- A light-coloured skin for the right side wall of a robot's black front cover, between the wheel arch and the front corner.
- Datum: the wheel's axle, 100 above the floor; heights are from the floor.
- The wall is 3 mm ABS and leans inward 1°. It is flat up to 323 ahead of the axle, where the corner begins to curve. It runs from 55 up to 215, where the deck's chamfer starts.
- The arch has a 124 radius about the axle, with legs running straight down, and stands 17 proud of the wall.
- The wall has two 5.2 holes, 130 up, at 170 and 290 ahead of the axle. Nothing may stick out inside.
- The skin may not stand out beyond the arch, or show screws.
- 1,000 a year.

With no screws allowed, the skin is bonded to the wall, and two 5 mm pegs in the wall's holes set its position while the bond takes. The pegs reach 2.8 into the 3 mm wall, so they stay hidden inside.

It is moulded in ABS, like the cover, so the two grow alike with heat and the bond is not sheared. The pegs come with the moulding. Solid, they would be twice as thick as the sheet and leave sink marks in the painted face. So each peg has a 2.6 hole down its middle, 2.9 deep from its tip to the sheet, which leaves a wall of 1.2. It is painted afterwards.

The sheet is 2.5 thick and lies 0.1 off the wall for the bond, so the arch still stands over 14 mm proud and takes any scrape first.

The front edge stops 316 ahead of the axle, 7 short of the curve, which keeps the piece flat. The top edge is at 208, 7 below the chamfer. The rear edge follows the arch with a gap of 0.5, and the foot clears the cover's lower edge by the same amount.

CAD program (build123d, mm):

```python
"""Front right side panel. x = 0 is at the axle, with the front toward -x; y = 0 is the robot's middle, and z = 0 the floor."""

import math
from functools import cache
from build123d import *

CUT, KEEP = Mode.SUBTRACT, Mode.INTERSECT


def polar(r, angle):
    return r * math.cos(math.radians(angle)), r * math.sin(math.radians(angle))


def slope(angle):
    return math.tan(math.radians(angle))


NOSE, TAIL, HALF_W = 452, 466, 308  # end and side walls, at the belt line
FLAT, BOW, CORNER = 65, 330, 55  # half the flat of an end, its bow, its corners
LEAN, WALL = 1, 3
GROUND, BELT, HUMP = 25, 55, 273
FRONT_DECK = 221
REAR_DECK = 238
HUMP_FRONT, HUMP_REAR = 285, 300
ARCH_OUT = 124
FRONT_DECK_SCREW = (-340, 198)
FRONT_HUMP_SCREW, REAR_DECK_SCREW, REAR_HUMP_SCREW = (-50, 255), (320, 208), (118, 245)
FRONT_PANEL_TOP = 199
REAR_PANEL_TOP = 214
TRIM_T, TRIM_GAP, TRIM_BEVEL, BEVEL_END, PEG_D, PEG_Z = 2.5, 0.1, 15, 280, 5, 130
FRONT_TRIM, REAR_TRIM = (316, 208), (374, 226)  # far end and top of the side panels
TRIM_KNEE, TRIM_FALL = 95, 11  # where a rear side panel's top edge begins to fall toward the arch, and its angle
PEG_X = (-290, -170)
PEG_CORE = 2.6  # the pegs are hollow, so that they leave no sink marks in the painted face
WHEEL_D = 200
AXLE_Z = WHEEL_D / 2


def rod(d, z0, z1, at=((0, 0),), mode=Mode.ADD, plane=Plane.XY):
    with Locations(*[plane.location * Pos(x, y, (z0 + z1) / 2) for x, y in at]):
        Cylinder(d / 2, abs(z1 - z0), mode=mode)


def outline(points):
    """A closed outline through (x, y) or (x, y, corner radius)."""
    if sum(a[0] * b[1] - a[1] * b[0] for a, b in zip(points, points[1:] + points[:1])) < 0:
        points = points[::-1]
    with BuildSketch() as sketch:
        Polygon(*[p[:2] for p in points], align=None)
        for x, y, r in [p for p in points if len(p) > 2 and p[2]]:
            fillet(sketch.vertices().sort_by_distance((x, y, 0))[0], r)
    return sketch.sketch


def prism(sketch, z0, z1, mode=Mode.ADD, taper=0, plane=Plane.XY):
    """Extrudes a sketch from z0 to z1 of a plane, narrowing by taper on the way."""
    body = extrude(sketch, abs(z1 - z0), taper=taper, mode=Mode.PRIVATE)
    if z1 < z0:
        body = body.mirror(Plane.XY)
    add(plane.offset(z0).location * body, mode=mode)


ALONG_Y = Plane.XZ  # sketches in x, z; its z is -y


def plan(nose, inset, back):
    """One half of the body seen from above, open toward +x."""
    angle = math.degrees(math.asin((HALF_W - CORNER - FLAT) / (BOW - CORNER)))
    dx, dy = polar(BOW - inset, angle)
    flat, bow = (inset - nose, FLAT), (BOW - nose - dx, FLAT + dy)
    side = (BOW - nose - polar(BOW - CORNER, angle)[0], HALF_W - inset)
    far, near = [[(x, s * y) for x, y in (flat, bow, side)] for s in (1, -1)]
    with BuildSketch() as sketch:
        with BuildLine():
            Polyline(near[2], (back, -side[1]), (back, side[1]), far[2])
            RadiusArc(far[2], far[1], inset - CORNER)
            RadiusArc(far[1], far[0], inset - BOW)
            Line(far[0], near[0])
            RadiusArc(near[0], near[1], inset - BOW)
            RadiusArc(near[1], near[2], inset - CORNER)
        make_face()
    return sketch.sketch


@cache
def skin(nose, inset=0, z0=GROUND, z1=HUMP, back=130):
    """The solid inside the leaning walls, inset from their outer face."""
    with BuildPart() as part:
        prism(plan(nose, inset + (z0 - BELT) * slope(LEAN), back), z0, z1, taper=LEAN)
    return part.part


def side_plane(side):
    """On the leaning side wall at the belt line, z outward."""
    return Plane((0, side * HALF_W, BELT), x_dir=(-side, 0, 0), z_dir=(0, side, slope(LEAN)))


def arch_outline(r):
    """Round above the axle; its legs run straight down, with the walls' lean"""
    (x, y), drop = polar(r, LEAN), AXLE_Z - BELT
    foot = x + (drop + y + 20) * slope(LEAN)
    with BuildSketch() as sketch:
        with BuildLine():
            ThreePointArc((x, drop + y), (0, drop + r), (-x, drop + y))
            Polyline((-x, drop + y), (-foot, -20), (foot, -20), (x, drop + y))
        make_face()
    return sketch.sketch


FRONT = dict(nose=NOSE, deck=FRONT_DECK, reach=HUMP_FRONT, top=FRONT_PANEL_TOP, cups=(FRONT_DECK_SCREW, FRONT_HUMP_SCREW), trim=FRONT_TRIM)
REAR = dict(nose=TAIL, deck=REAR_DECK, reach=HUMP_REAR, top=REAR_PANEL_TOP, cups=[(-x, y) for x, y in (REAR_DECK_SCREW, REAR_HUMP_SCREW)], trim=REAR_TRIM)
end = FRONT
side = 1

(far, top), nose, plane = end["trim"], end["nose"], side_plane(1)
with BuildPart() as part:
    edge = [(-30, top - (TRIM_KNEE - 30) * slope(TRIM_FALL)), (-TRIM_KNEE, top)] if end is REAR else [(-30, top)]
    prism(outline([(-far, BELT + 0.5), (-30, BELT + 0.5), *edge, (-far, top, 3)]), -HALF_W - 10, -HALF_W + 40, plane=ALONG_Y)
    add(skin(nose, -TRIM_GAP - TRIM_T), mode=KEEP)
    add(skin(nose, -TRIM_GAP), mode=CUT)
    prism(arch_outline(ARCH_OUT + 0.5), -5, 10, CUT, plane=plane)
    if end is REAR:  # the bright facet along its upper edge
        knee = plane.location * Pos(TRIM_KNEE, top - BELT, TRIM_GAP + TRIM_T)
        for fall, reach in ((0, BEVEL_END - TRIM_KNEE), (TRIM_FALL, TRIM_BEVEL + 10)):
            facet = Plane(knee * Rot(0, 0, fall) * Pos(0, -TRIM_BEVEL) * Rot(-6, 0, 0))
            prism(outline([(-TRIM_KNEE, -1), (reach - TRIM_BEVEL, -1), (reach + 2, TRIM_BEVEL + 1), (-TRIM_KNEE, TRIM_BEVEL + 1)]), 0, 5, CUT, plane=facet)
    face = HALF_W - (PEG_Z - BELT) * slope(LEAN)
    rod(PEG_D, -face - 1, WALL - 0.2 - face, [(x, PEG_Z) for x in PEG_X], plane=ALONG_Y)
    rod(PEG_CORE, -face - TRIM_GAP, WALL - face, [(x, PEG_Z) for x in PEG_X], CUT, ALONG_Y)
    if side < 0:
        mirror(about=Plane.XZ, mode=Mode.REPLACE)

result = part.part
```
